Under each of a drone's four motors hangs a rod with a spray nozzle. When the nozzle catches on crop or ground, the rod's mounting has to give way and spring back. Datum: the flat seat under the motor, on the rod's axis; x runs along the arm, away from the body.
- Seat: two sleeves of 5.6 mm, at x = ±15, each 5.4 mm long with an M3 screw through it and a 9 mm washer at its end.
- Rod: 15 mm outside, 13 mm inside, with its top 25 mm below the seat. It has two 4 mm cross holes along y, 36 mm below the seat, and must not turn or drop out.
- The nozzle's tip is 217 mm below the seat; rod and nozzle weigh about 50 g.
- A 6 mm hose leaves the rod's axis 68 mm below the seat and rises at 50 degrees toward the body.
- Pesticide, sun, frost.
- 8,000 a year.

The mounting itself is the spring: one piece of silicone, which stays soft in frost and stands sun. It is pressed in a mould that parts at the flat top face.

The flange is 6 mm thick and the sleeves are 5.4 mm long. So the screws tighten on the sleeves, and the rubber is squeezed by just 0.6 mm however hard they are turned.

Below the flange the stalk is about 20 mm across. Its upper part has a 10 mm bore, which leaves a wall of about 5 mm to bend. The lower 22 mm take the rod in a 14 mm bore, 1 mm under the rod's size, so the rubber grips it all round. Two nibs inside snap into the rod's cross holes. They are 3 mm across at the tip and 3.6 mm at the root, and stop the rod from turning or dropping.

The stalk ends 47 mm below the seat, about 3 mm clear of the hose.

CAD program (CadQuery, mm):

```python
"""Stalk. The soft root of a nozzle rod; origin on its top face."""

import math
import cadquery as cq

DRAFT = 0.75
SIDES = (-1, 1)
BASE_BOTTOM = -17
SPACER_HIGH, STALK_FLANGE, STALK_SCREW, STALK_END, STALK_D = 4, 6, 15, -68, 20
STALK_SLEEVE = 5.6
ROD_GRIP = 1
NIB_D = 4
NIB_Z = -57
ROD_D = 15
ROD_BORE = 13
ROD_TOP = -46


def tan(angle):
    return math.tan(math.radians(angle))


def post(d, start, end, draft=DRAFT):
    """A round boss or core pin of diameter d at z = end, wider toward z = start by the draft."""
    high = abs(end - start)
    cone = cq.Solid.makeCone(
        d / 2 + high * tan(draft), d / 2, high, cq.Vector(0, 0, start), cq.Vector(0, 0, end - start)
    )
    return cq.Workplane(obj=cone)


def stalk_flange():
    disc = cq.Workplane("XY").circle(STALK_D / 2 + 2).extrude(-STALK_FLANGE, taper=1)
    ears = cq.Workplane("XY").slot2D(2 * STALK_SCREW + 10, 10).extrude(-STALK_FLANGE, taper=1)
    return disc.union(ears)


STALK_TOP = BASE_BOTTOM - SPACER_HIGH

rod_socket = (
    cq.Workplane("XY")
    .workplane(offset=STALK_END - STALK_TOP - 1)
    .circle((ROD_D - ROD_GRIP) / 2)
    .extrude(ROD_TOP - STALK_END + 1)
)

stalk = (
    stalk_flange()
    .union(post(STALK_D - 0.6, -1, STALK_END - STALK_TOP))
    .cut(rod_socket)
    .cut(post(10, 1, ROD_TOP - STALK_TOP + 3, 1))
)

# Nibs that key the rod
for s in SIDES:
    nib = post(NIB_D - 1, ROD_D / 2, ROD_BORE / 2 - 0.3, 20)
    stalk = stalk.union(nib.rotate((0, 0, 0), (1, 0, 0), 90 * s).translate((0, 0, NIB_Z - STALK_TOP)))

screw_holes = (
    cq.Workplane("XY")
    .workplane(offset=1)
    .pushPoints([(s * STALK_SCREW, 0) for s in SIDES])
    .circle(STALK_SLEEVE / 2)
    .extrude(-STALK_FLANGE - 2)
)

result = stalk.cut(screw_holes)
```
